The idle end of a robot's main brush needs a bearing holder that comes out with the brush, so that the owner can pull off hair. Coordinates from the robot's centre on the floor: x left, y rear, z up, in mm.

- Brush axis: y 8, z 19. Its 3 mm pin ends at x −86.5; a felt washer on it ends at x −81.
- Bush: 3 × 6 × 4, its open end flush at x −81.3.
- Housing wall, x −88 to −86, has a notch open at the bottom: 13.7 wide at z 11.4, 12.2 at its flat top, z 25.1.
- A guard closes the notch from below at z 11.5, and has a rib at x −88.4 that stops outward movement.

The bush carries about 3 N at 1,100 rpm. Annual quantity: 100,000.

Nothing here is heavily loaded: 3 N on a 3 × 4 mm bush is 0.25 MPa. So the holder can be plain ABS, injection moulded without slides, and the work goes into handling.

Its section follows the notch with 0.1 mm less all round at the inner end. From there it narrows outward by 0.6° of draft, so the gap within the housing wall is 0.15 to 0.17 mm. The sides spread toward the bottom, so it starts easily from below and centres itself as it rises. The flat top and straight flanks also keep it from turning with the brush.

It is 7 mm long, from x −81.3 to −88.3. That spans the housing wall and ends 0.1 mm short of the guard's rib. The bush is pressed into a 5.95 mm seat, 4 mm deep. Behind it a 4 mm bore gives the pin 0.6 mm of end room and then stops, leaving a 1.2 mm wall that shuts out hair from that side.

The part in CadQuery (millimetres):

```python
"""Bearing cap."""

import cadquery as cq

DRAFT = 0.6  # degrees
ROLLER = (8, 19)
GUARD_Z = (9.3, 11.5)
BEARING_CAP_X, BEARING_CAP_W = (-88.3, -81.3), 12

half = BEARING_CAP_W / 2
bottom = GUARD_Z[1] - ROLLER[1]
length = BEARING_CAP_X[1] - BEARING_CAP_X[0]
roller_end = (BEARING_CAP_X[1], *ROLLER)

# centred on the roller axis, looking into the cap along -X
cap = (
    cq.Workplane(cq.Plane(origin=roller_end, xDir=(0, -1, 0), normal=(-1, 0, 0)))
    .polyline([(-half - 0.75, bottom), (half + 0.75, bottom), (half, half), (-half, half)])
    .close()
    .extrude(length, taper=DRAFT)
    .faces(">X")
    .workplane(origin=roller_end)
    .cboreHole(4, 5.95, 4, depth=length - 1.2)
)

result = cap
```
